Two arms on the roof of an outdoor breaker's box carry a voltage transformer out to one side. Each arm is fixed at two points, and this part makes one of them.

- Roof: 3 mm stainless sheet. It must stay closed, as the box is IP54 and stands in the rain.
- Arm: rectangular tube, 40 mm wide, 20 mm high, 2 mm walls. Its underside lies 6 mm above the roof. At each point it has a 19 mm hole in the lower wall and a 13.5 mm hole in the upper.
- An M12 nut, 10.8 mm high, on a 3 mm spring washer draws the arm down from above. The tube mustn't be crushed.
- The points lie 86 mm either side of the box's middle. Transformer and arms weigh about 30 kg, centred 290 mm from the middle. That pulls each far point up with about 175 N and presses each near one down with about 320 N.
- 2,400 a year.

A bolt through the roof would need a sealed hole, so this is a stud welded on top. It is turned from stainless 304, like the sheet under it.

Three steps do the work. The foot, 24 mm across and 6 mm high, holds the arm off the roof and leaves room for the weld beneath it. An 18 mm sleeve then passes the tube's lower wall and ends at 24 mm, right under the upper wall. The nut clamps that upper wall against the sleeve. Without it, the nut would draw two 2 mm walls together.

The M12 thread stands 17 mm above the arm. Washer and nut take 3 + 10.8 = 13.8 mm, so the nut is fully engaged.

The load is small for this stud: 30 × 9.81 × (290 - 86) / 172 / 2 = 175 N of pull, or about 2 MPa in an M12 thread.

The part in build123d (millimetres):

```python
"""Arm pad."""

import math
from build123d import *

PITCH = {3: 0.5, 4: 0.7, 5: 0.8, 6: 1, 8: 1.25, 10: 1.5, 12: 1.75, 14: 1.5, 16: 2, 24: 3, 25: 1.5, 33: 1.5}
ARM_TUBE = (40, 20, 2)
ARM_PAD = 6
ARM_SLEEVE = 18


def outline(*corners):
    """A face through corners (u, v), rounded where a radius follows."""
    with BuildSketch() as face:
        Polygon(*[c[:2] for c in corners], align=None)
        for radius in sorted({c[2] for c in corners if len(c) > 2}):
            spots = [c[:2] for c in corners if c[2:] == (radius,)]
            fillet([v for v in face.vertices() if any(math.dist((v.X, v.Y), s) < 1e-4 for s in spots)], radius)
    return face.sketch


def half(*corners):
    """The half section (r, z) of a round piece."""
    return Plane.XZ * outline(*corners)


def stepped(start, *steps, bore=0, edge=0.5, lead=0):
    """The half section of a shaft from z = start through steps (diameter, to z). edge chamfers both ends, or (first, last); lead the mouths of the bore."""
    rim, z = [], start
    for d, to in steps:
        rim += [(d / 2, z), (d / 2, to)]
        z = to
    (first, _), (last, _), (a, b) = rim[0], rim[-1], edge if isinstance(edge, tuple) else (edge, edge)
    rim = [(first - a, start), (first, start + a), *rim[1:-1], (last, z - b), (last - b, z)]
    return half(*dict.fromkeys([(bore / 2, start + lead), (bore / 2 + lead, start), *rim, (bore / 2 + lead, z), (bore / 2, z - lead)]))


def thread_tip(m):
    """The chamfer that starts a thread."""
    return round(0.7 * PITCH[m], 1)


section = stepped(0, (24, ARM_PAD), (ARM_SLEEVE, ARM_PAD + ARM_TUBE[1] - ARM_TUBE[2]), (12, ARM_PAD + ARM_TUBE[1] + 17), edge=(0.5, thread_tip(12)))

with BuildPart() as piece:
    revolve(section, Axis.Z)

result = piece.part
```
